This is the front cover of a drone's six-sided hub. Sizes count from the hub's axis and mid-plane, x forward, z up.

- Hub plates: front edge x = 236, outer faces z = ±34. M4 screws enter the upper one at (165, ±45).
- Neighbouring covers meet it at ±30°. Their walls stand at 239 up to z = 38, then slope to 192 at z = 72.
- A 2 mm lid, flush at z = 72 and 150 from axis to flat, needs a ledge.
- Arm roots 64 wide leave at ±30°, from 246 outward.
- Posts of 12 mm rise at (200, ±64).
- Two 3.5 mm tapping screws enter from above at (177, ±81).
- A radar looks forward from x = 227, z = -32 to 14, 72 wide.
- Below hangs a camera block, front at x = 292, with a neck 56 wide, x = 234 to 268, top at z = -58. Shelter it.
- Let cooling air in. Dry weather.
- 50 a year.

Fifty a year of a hollow, faceted shell with bosses inside would never repay a mould, so it is sintered in PA12 as one piece.

The body continues the neighbours' walls at 1.2 mm and is trimmed 0.2 mm short of each seam. A nose grows out of it to x = 292, level with the camera block's face, and so roofs the lenses. Its upright wall is 1.8 mm, because it stands out where it gets knocked. The hub's own wall is left out behind it, so the radar looks through one skin only; the loss in it is to be tested. A small chin reaches down to z = -56 and closes the view above the camera's neck to 2 mm.

The nose's slopes have that 1.8 mm too. A room set in sideways only would leave 0.9 mm along the brow at z = 46, where a knock lands first, and 1.4 mm along the lower edge at z = -22. So the room's own edges lie further in, at z = 44.9 and z = -21.4. The flat roof and floor have 1.2 mm.

The M4 screws sit deep in two 12.4 mm bosses, with 4 mm of nylon under their heads, so they clamp a short foot and not a tall column. A 1.2 mm ledge carries the lid. Two upright slots, 6 x 30 mm, in the nose's slanting cheeks let air in.

The part in CadQuery (millimetres):

```python
"""Nose panel."""

import math
import cadquery as cq

HINGE_R = 285  # joint face between root block and sleeve
CLEAR = {3: 3.4, 4: 4.5, 5: 5.5, 6: 6.6}
TAPPING_PILOT = 2.8
TAPPING_BOSS = 8
SKIN = 1.2  # wall of the sintered covers
DECK = 32  # inner faces of the plates, above and below
PLATE_T = 2
PLATE_OUT = DECK + PLATE_T
SPACER_AT = [(165, -45), (165, 45)]
POST_D, POST_AT, POST_TOP = 12, (64, 200), 86
COWL = [(239, -PLATE_OUT), (239, 38), (192, 72)]
COWL_TOP, COWL_OPENING, COWL_LIP, SEAM = 72, 150, (143, 2), 0.2
ARM_NOTCH = (246, 32.6)  # from this radius, half width
COVER_BOSS, COVER_SEAT = (12.4, 9), 38
SHOULDER_SCREWS = [(194, -18), (194, 18)]
NOSE_PLAN = [(190, 66), (262, 106), (286, 60), (283, 56), (283, 53), (292, 50)]  # a groove runs beside the middle facet
NOSE = [(-34, [(190, 60), (256, 98), (278, 59), (275, 55), (275, 52), (284, 49)]), (-22, NOSE_PLAN), (46, NOSE_PLAN),
        (COWL_TOP, [(190, 66), (222, 80), (240, 54), (237, 50), (237, 47), (245, 44)])]
NOSE_ROOM = (NOSE[0][0] + SKIN, -21.4, 44.9, COWL_TOP - SKIN)  # heights of the room's outlines; the middle two keep the slopes as thick as the upright wall
CHIN = [(-56, [(238, 34), (270, 28)]), (-33, [(238, 56), (280, 44)])]
NOSE_DIMPLE = (275, 80, 12, 12)  # air inlets: x, y and z of the middle; then the reach to each end's centre, which is twice the width


def polar(radius, degrees):
    return radius * math.cos(math.radians(degrees)), radius * math.sin(math.radians(degrees))


def turned(point, angle):
    """The point, turned about the origin by the angle."""
    return polar(math.hypot(*point), angle + math.degrees(math.atan2(point[1], point[0])))


def both_sides(half):
    """The closed outline, counterclockwise, of which half lies on the +y side."""
    return [(x, -y) for x, y in half] + half[::-1]


def hexagon(flat):
    return [polar(flat / math.cos(math.radians(30)), 30 + 60 * k) for k in range(6)]


def level(z):
    return cq.Workplane("XY", origin=(0, 0, z))


def discs(centres, d, a, b):
    return level(a).pushPoints(centres).circle(d / 2).extrude(b - a)


def faceted(levels, wall=0):
    """A body through flat outlines (z, corners), or the room that a wall leaves in it sideways."""
    wires = []
    for z, corners in levels:
        wire = cq.Wire.makePolygon([(x, y, z) for x, y in corners], close=True)
        wires.append(wire.offset2D(-wall, "intersection")[0] if wall else wire)
    return cq.Solid.makeLoft(wires, True)


def cowl(wall=0):
    """The faceted body of the hub, or the room inside it."""
    (foot, z0), (waist, z1), (top, z2) = COWL
    return faceted([
        (z0 - wall, hexagon(foot - wall)),
        (z1 - wall * 0.5, hexagon(waist - wall)),
        (z2 - wall, hexagon(top - wall * 0.5)),
    ])


nose, chin = ([(z, both_sides(half)) for z, half in levels] for levels in (NOSE, CHIN))
nose_room = [(z, corners) for z, (_, corners) in zip(NOSE_ROOM, nose)]
chin_room = [(z + SKIN, corners) for z, corners in chin]

body = cowl().fuse(faceted(nose), faceted(chin)).clean()
body = body.cut(cowl(SKIN), faceted(nose_room, SKIN + 0.6), faceted(chin_room, SKIN + 0.4)).clean()

# the lid's ledge and the screw bosses
ledge = (
    level(COWL_TOP - COWL_LIP[1] - SKIN)
    .box(COWL_OPENING + 4 - COWL_LIP[0], 2 * COWL_OPENING, COWL_LIP[1], centered=(False, True, False))
    .translate((COWL_LIP[0], 0, 0))
)
seats = [turned(SHOULDER_SCREWS[0], 30), turned(SHOULDER_SCREWS[1], -30)]
panel = (
    cq.Workplane(obj=body)
    .union(ledge)
    .union(discs(SPACER_AT, COVER_BOSS[0], PLATE_OUT, COWL_TOP))
    .union(discs(seats, TAPPING_BOSS, COWL_TOP - 14, COWL_TOP))
)

# trimmed to one side of the hub
wedge = [(r, r * math.tan(math.radians(30)) - SEAM) for r in (COWL_LIP[0], HINGE_R + 20)]
panel = panel.intersect(level(-2 * DECK).polyline(both_sides(wedge)).close().extrude(POST_TOP + 2 * DECK))
panel = panel.cut(
    level(COWL_TOP - COWL_LIP[1]).polyline(hexagon(COWL_OPENING)).close().extrude(POST_TOP - COWL_TOP + COWL_LIP[1])
)
notch = (
    level(-2 * DECK)
    .box(HINGE_R - ARM_NOTCH[0], 2 * ARM_NOTCH[1], POST_TOP + 2 * DECK, centered=(False, True, False))
    .translate((ARM_NOTCH[0], 0, 0))
)
for angle in (-30, 30):
    panel = panel.cut(notch.rotate((0, 0, 0), (0, 0, 1), angle))

panel = (
    panel
    .cut(discs(SPACER_AT, COVER_BOSS[1], COVER_SEAT, POST_TOP))
    .cut(discs(SPACER_AT, CLEAR[4], PLATE_OUT, COVER_SEAT))
    .cut(discs(seats, TAPPING_PILOT, COWL_TOP - 14, COWL_TOP))
)

# air inlets
x, y, z, d = NOSE_DIMPLE
for side in (-1, 1):
    panel = panel.cut(
        cq.Workplane("YZ", origin=(x - 12, 0, 0)).center(side * y, z).slot2D(2 * d + d / 2, d / 2, 90).extrude(24)
    )

post_holes = [(POST_AT[1], -POST_AT[0]), (POST_AT[1], POST_AT[0])]
panel = panel.cut(discs(post_holes, POST_D + 0.6, PLATE_OUT, POST_TOP))

result = panel
```
